This closes the bottom of a lift-off tank for 16 litres of disinfectant, passes mist up through the liquid and feeds a pool below. From the tank's centre on its lower edge (mm, x forward), it bonds into a rebate 336.4 × 328.4 and 15 high, slips over a basin's rim 327 × 319 whose top is at height 11, and rests on 24 mm collars at (±72, ±104), height 12. Tie rods M6 pass at (−72, 104) and (72, −104), above the liquid's level of 177. Mist must leave at height 232 into a plug of 63.4 diameter; an air inlet 34 × 45 rises to 40 at (−93.5, 0) and needs a roof. A 3 mm valve stem works at (141, 0) on a rim at 16.5, its guide screwed on at y ±11, height 24; float pivots 4 mm thick at (130, ±9.8), height 3, must be kept down. Make 500 yearly.

Chimney, rod tubes and valve seat all pierce a floor that must not leak, so I mould them as one ABS piece, with walls drafted by 1 degree.

The floor is 3 mm thick inside a 12 mm skirt, with 0.6 mm for adhesive in the rebate. Flat, it would sag: as a strip over the 208 mm between collars, under 1.6 kPa, it drops about 8 mm. Six ribs, 18 mm high and 2.2 mm thick, run out from the chimney, four of them over the collars. Loaded ABS would start to crack at a sharp root, so theirs are rounded by 0.75 mm along the floor, like the other roots. The upright corners where they run into chimney, rod tubes and cowl are still drawn sharp, and need the same radius before the mould is cut.

The chimney starts as a bell of 56 mm radius, which gathers the mist, and narrows to a 63.6 mm bore at the top. The rod tubes end at 199 mm, 22 mm above the liquid. A cowl roofs the air inlet with 16 mm above it, and since it sits on one side only, the tank cannot go on backward. Beside the valve, two bosses take its guide, and two pegs below hold the float's pivots in place.

CAD program (FreeCAD, mm):

```python
"""Tank floor."""

import math
import FreeCAD as App
import Part
from FreeCAD import Vector

CLEAR = {3: 3.4, 4: 4.5, 5: 5.5, 6: 6.6}  # clearance holes
BOSS_PILOT = 2.8
CASE_L = 340
CASE_W = 332
CHEEK_R = 9
WALL = 3
ROOT_R = WALL / 4  # at the roots of walls, tubes, bosses and ribs
DRAFT = 1  # degrees by which the moulded walls lean
COLUMNS = [(x, y) for x in (-72, 72) for y in (-104, 104)]
STAYS = COLUMNS[1:3]
STAY_D, STAY_TOP, STAY_ROOF = 24, 199, 4  # the rods pass the liquid in tubes, which end 22 above the 16 l level
BOSS_D = 8
TANK_FLOOR_Z = 12
TANK_FLOOR_TOP = TANK_FLOOR_Z + WALL
FLOOR_RIB, FLOOR_RIB_ENDS = (2.2, 18), [*((1.45 * x, 1.45 * y) for x, y in COLUMNS), (-155, 50), (-155, -50)]  # from the chimney over the columns and through the cowl
RIB_SUNK = 0.03  # the ribs start so far down in the floor, so that their rounded roots cut cleanly into those of chimney, tubes and cowl
TANK_RIM = 1.8
GLUE_GAP = 0.6
BELL_R = 56
BELL_Z = 65
CHIMNEY_R = 34.8
CHIMNEY_TOP = 232
COWL_X, COWL_HALF_W, COWL_R, COWL_Z = (-117, -65), 34, 8, 56  # inside of the cowl over the air inlet, which lets the tank seat one way only
PIVOT_X, PIVOT_Z, TRUNNION, PIVOT_PLAY = 130, 3, (4, 26), 0.3  # the float's lever
LEVER_W = 16
VALVE_X = 141
NOZZLE_BORE = 5
SEAT_Z = TANK_FLOOR_TOP + 1.5
GUIDE_Z = 24
GUIDE_SCREW_Y = 11
UP = Vector(0, 0, 1)
SIDES = (1, -1)  # left, right


def shifted(points, by):
    return [(x + by[0], y + by[1]) for x, y in points]


PIVOT_BLOCKS = [(PIVOT_X, side * (LEVER_W / 2 + PIVOT_PLAY + WALL / 2)) for side in SIDES]
GUIDE_HOLES = [(0, side * GUIDE_SCREW_Y) for side in SIDES]


def rounded(centres, radius, z):
    """A level outline with an arc around each of these 2 or 4 centres, which run counterclockwise."""
    arcs = []
    for i, (x, y) in enumerate(centres):
        before = centres[i - 1]
        start = math.degrees(math.atan2(y - before[1], x - before[0])) - 90
        arcs.append(Part.makeCircle(radius, Vector(x, y, z), UP, start, start + 360 / len(centres)))
    edges = []
    for i, arc in enumerate(arcs):
        following = arcs[(i + 1) % len(arcs)]
        edges.append(arc)
        edges.append(Part.makeLine(arc.valueAt(arc.LastParameter), following.valueAt(following.FirstParameter)))
    return Part.Wire(edges)


def turn(half_section):
    """A round feature from its (radius, z) outline."""
    points = [Vector(r, 0, z) for r, z in half_section]
    return Part.Face(Part.makePolygon(points + points[:1])).revolve(Vector(0, 0, 0), UP, 360)


def lean(length):
    return length * math.tan(math.radians(DRAFT))


def tapered(centres, radius, z0, z1):
    return Part.makeLoft([rounded(centres, radius, z0), rounded(centres, radius - lean(z1 - z0), z1)], True, True)


def drafted_pin(d, z0, z1, at):
    """Moulded bosses or cored holes, d across at z0 and narrowing toward z1."""
    length = abs(z1 - z0)
    way = UP if z1 > z0 else -UP
    return [Part.makeCone(d / 2, d / 2 - lean(length), length, Vector(x, y, z0), way) for x, y in at]


def drafted(xs, half_w, radius, z0, z1):
    """A moulded pad or pocket with round corners, of these sizes at z0 and narrowing toward z1."""
    x0, x1, y = xs[0] + radius, xs[1] - radius, half_w - radius
    return tapered([(x1, y), (x0, y), (x0, -y), (x1, -y)], radius, z0, z1)


def edges_at(piece, z):
    return [edge for edge in piece.Edges if abs(edge.CenterOfMass.z - z) < 0.01]


def on_rim(edge):
    """Whether the edge runs along the outer wall of the floor."""
    centre = edge.CenterOfMass
    return abs(centre.x) > CASE_L / 2 - CHEEK_R or abs(centre.y) > CASE_W / 2 - CHEEK_R


def floor_outline(inset, top):
    """From the tank's lower edge up, so far inside the tank's outer face."""
    return drafted((inset - CASE_L / 2, CASE_L / 2 - inset), CASE_W / 2 - inset, CHEEK_R - inset, 0, top)


def cowl(grow):
    return drafted((COWL_X[0] - grow, COWL_X[1] + grow), COWL_HALF_W + grow, COWL_R + grow, TANK_FLOOR_Z, COWL_Z + grow)


def floor_rib(end):
    length, z = math.hypot(*end), top - RIB_SUNK
    centres = [(length, 0), (0, 0)]
    strip = Part.Face(rounded(centres, FLOOR_RIB[0] / 2 + 4, z)).extrude(Vector(0, 0, -WALL / 2))  # a strip within the floor, from which the root rises
    rib = strip.fuse(tapered(centres, FLOOR_RIB[0] / 2, z, top + FLOOR_RIB[1])).removeSplitter()
    roots = [
        edge for edge in edges_at(rib, z)
        if abs(edge.CenterOfMass.y) < FLOOR_RIB[0] and -FLOOR_RIB[0] < edge.CenterOfMass.x < length + FLOOR_RIB[0]
    ]
    rib = rib.makeFillet(ROOT_R, roots)
    return rib.rotated(Vector(0, 0, 0), UP, math.degrees(math.atan2(end[1], end[0])))


top, foot_r, nozzle_r = TANK_FLOOR_TOP, CHIMNEY_R + lean(CHIMNEY_TOP - BELL_Z), NOZZLE_BORE / 2
valve, bosses = [(VALVE_X, 0)], shifted(GUIDE_HOLES, (VALVE_X, 0))

floor = floor_outline(TANK_RIM + GLUE_GAP, top).cut(floor_outline(2 * WALL, TANK_FLOOR_Z))
floor = floor.multiFuse([
    turn([(0, top), (BELL_R + 2, top), (foot_r, BELL_Z), (CHIMNEY_R, CHIMNEY_TOP), (0, CHIMNEY_TOP)]),
    cowl(WALL),
    *drafted_pin(STAY_D, TANK_FLOOR_Z, STAY_TOP, STAYS),
    *drafted_pin(BOSS_D, top, GUIDE_Z, bosses),
    Part.makeCone(nozzle_r + 2, nozzle_r + 0.8, SEAT_Z - top, Vector(VALVE_X, 0, top)),
]).removeSplitter()
floor = floor.makeFillet(ROOT_R, [edge for edge in edges_at(floor, top) if not on_rim(edge)])

for end in FLOOR_RIB_ENDS:
    floor = floor.fuse(floor_rib(end)).removeSplitter()

hollows = [
    turn([(0, TANK_FLOOR_Z), (BELL_R, TANK_FLOOR_Z), (foot_r - WALL, BELL_Z - 1), (CHIMNEY_R - WALL, CHIMNEY_TOP), (0, CHIMNEY_TOP)]),
    cowl(0),
    *drafted_pin(STAY_D - 2 * WALL, TANK_FLOOR_Z, STAY_TOP - STAY_ROOF, STAYS),
]
for hollow in hollows:
    floor = floor.cut(hollow)
pegs = drafted_pin(TRUNNION[0], TANK_FLOOR_Z, PIVOT_Z + TRUNNION[0] / 2 + PIVOT_PLAY, PIVOT_BLOCKS)  # these pegs keep the float in its notches
floor = floor.multiFuse(pegs).removeSplitter()

# the outer wall and the pegs under the floor, and the roofs of cowl and tubes
roots = [edge for edge in edges_at(floor, TANK_FLOOR_Z) if on_rim(edge) or edge.CenterOfMass.x > PIVOT_X - 1]
roots += edges_at(floor, COWL_Z) + edges_at(floor, STAY_TOP - STAY_ROOF)
floor = floor.makeFillet(ROOT_R, roots)

holes = [
    *drafted_pin(BOSS_PILOT + 0.2, GUIDE_Z, top, bosses),
    *drafted_pin(NOZZLE_BORE + 0.2, TANK_FLOOR_Z, SEAT_Z, valve),
    *(Part.makeCylinder(CLEAR[6] / 2, 16, Vector(x, y, STAY_TOP - 8)) for x, y in STAYS),
]
for hole in holes:
    floor = floor.cut(hole)

result = floor
Part.show(result)
```
